A gearmotor on a turntable drives itself round a fixed toothed ring under an AGV, and this part is the link between its shaft and the ring. Measured up from the shaft's 20 mm shoulder, the 16 mm shaft with its 5 mm key ends at 25 mm, the turntable's 40 mm opening ends at 0, and the ring's 155 teeth (module 2, 20°, profile shift −0.5, centres 174 mm apart) stand from 4 to 33 mm, with the chassis at 38 mm. It reverses often in dusty halls at up to 43 rpm, passes 148 N·m at the peaks and may put no more than 8 kN on the shaft; 300 are needed a year.

The centre distance settles the teeth: 2 × (155 + 20)/2 − 1 = 174 mm, so there are 20 without profile shift. At 148 N·m they load the shaft with 148/0.0188 = 7.9 kN, just inside its limit.

The teeth are 20 mm wide, from 5 to 25 mm above the shoulder, all within the ring's width. Below them a 28 mm hub rests on the shoulder and clears the 40 mm opening. It is turned and hobbed from 16MnCr5 and carburised.

Reversing torque would work a loose key to and fro. The bore is therefore ground 0.02 mm under the measured shaft and shrunk on. At 200 °C it opens by about 0.03 mm, which is enough, and the teeth keep their hardness. The key only backs up the fit at the peaks. At the keyway's corners 3.4 mm of hub remain.

The part in build123d (millimetres):

```python
"""Steering pinion; z = 0 is the underside of the turntable's 10 mm plate, so the shaft's shoulder is at z = 10."""

from math import atan, cos, degrees, hypot, pi, radians, sin, sqrt, tan
from typing import NamedTuple
from build123d import *

class Spur(NamedTuple):
    module: float
    teeth: int
    shift: float = 0
    backlash: float = 0.05
    pressure: float = 20

    @property
    def tip(self):
        return self.module * (self.teeth + 2 * self.shift + 2)

    @property
    def root(self):
        return self.module * (self.teeth + 2 * self.shift - 2.5)


def polar(radius, angle):
    return radius * cos(radians(angle)), radius * sin(radians(angle))


PLATE_T = 10
PINION_GEAR = Spur(2, 20, 0, 0.1)
STEER_SHAFT_D, STEER_SHAFT_TOP, STEER_KEY = 16, 35, 5
PINION_FROM, PINION_TEETH_FROM, PINION_TO, PINION_HUB_D = PLATE_T, 15, STEER_SHAFT_TOP, 28
PINION_BORE = STEER_SHAFT_D - 0.02  # ground so much under its own reducer's measured shaft, and shrunk on dry, at no more than 200 C: the fit carries the reversing torque and the key backs it up


def corners(outline):
    """The (radius, z) points of a turned outline, with its chamfers cut."""
    plain = [Vector(p[0] / 2, p[1]) for p in outline]
    points = []
    for k, p in enumerate(outline):
        around = (plain[k - 1], plain[(k + 1) % len(plain)])
        points += [plain[k] + (q - plain[k]).normalized() * p[2] for q in around] if len(p) > 2 else [plain[k]]
    return [(p.X, p.Y) for p in points]


def section(outline, plane=Plane.XZ):
    with BuildSketch(plane) as sketch:
        with BuildLine():
            Polyline(*corners(outline), close=True)
        make_face()
    return sketch.sketch


def spur_flank(gear, root, tip, steps=4):
    """(radius, half the tooth's angle) from root to tip."""
    pitch, alpha = gear.module * gear.teeth / 2, radians(gear.pressure)
    base = pitch * cos(alpha)
    half = (gear.module * (pi / 2 + 2 * gear.shift * tan(alpha)) - gear.backlash) / (2 * pitch) + tan(alpha) - alpha
    rolls = [sqrt(max((d / 2 / base) ** 2 - 1, 0)) for d in (root, tip)]
    flank = [(base * hypot(1, t), degrees(half - t + atan(t))) for t in (rolls[0] + (rolls[1] - rolls[0]) * k / steps for k in range(steps + 1))]
    return [(root / 2, flank[0][1])] * (root / 2 < base) + flank


def spur_outline(gear, root=None, tip=None, turn=0, z=0, round_to=None):
    """Involute teeth, the first one on +x; round_to is the diameter that round roots reach."""
    root, tip = root or gear.root, tip or gear.tip
    flank, step = spur_flank(gear, root, tip), 360 / gear.teeth
    edges = []
    for k in range(gear.teeth):
        a = turn + k * step
        rising, falling = ([polar(r, a + way * half) for r, half in flank] for way in (-1, 1))
        for side in (rising, falling):
            edges += [Edge.make_line(*side[:2])] * (len(side) > 5) + [Edge.make_spline([Vector(p) for p in side[-5:]])]
        edges.append(Edge.make_three_point_arc(rising[-1], polar(tip / 2, a), falling[-1]))
        edges.append(Edge.make_three_point_arc(falling[0], polar((round_to or root) / 2, a + step / 2), polar(root / 2, a + step - flank[0][1])))
    return Pos(0, 0, z) * Face(Wire(edges))


STEERING_PINION = [(PINION_BORE, PINION_FROM, 0.8), (PINION_HUB_D, PINION_FROM, 0.5), (PINION_HUB_D, PINION_TEETH_FROM), (PINION_GEAR.tip, PINION_TEETH_FROM, 0.5), (PINION_GEAR.tip, PINION_TO, 0.5),
                   (PINION_BORE, PINION_TO, 0.5)]
KEYWAY_TO = STEER_SHAFT_D / 2 + 2.3

with BuildPart() as pinion:
    revolve(section(STEERING_PINION), Axis.Z)
    extrude(spur_outline(PINION_GEAR, tip=PINION_GEAR.tip + 0.2), PINION_TO, dir=(0, 0, 1), mode=Mode.INTERSECT)
    Box(KEYWAY_TO, STEER_KEY, PINION_TO, align=(Align.MIN, Align.CENTER, Align.MIN), mode=Mode.SUBTRACT)

result = pinion.part
```
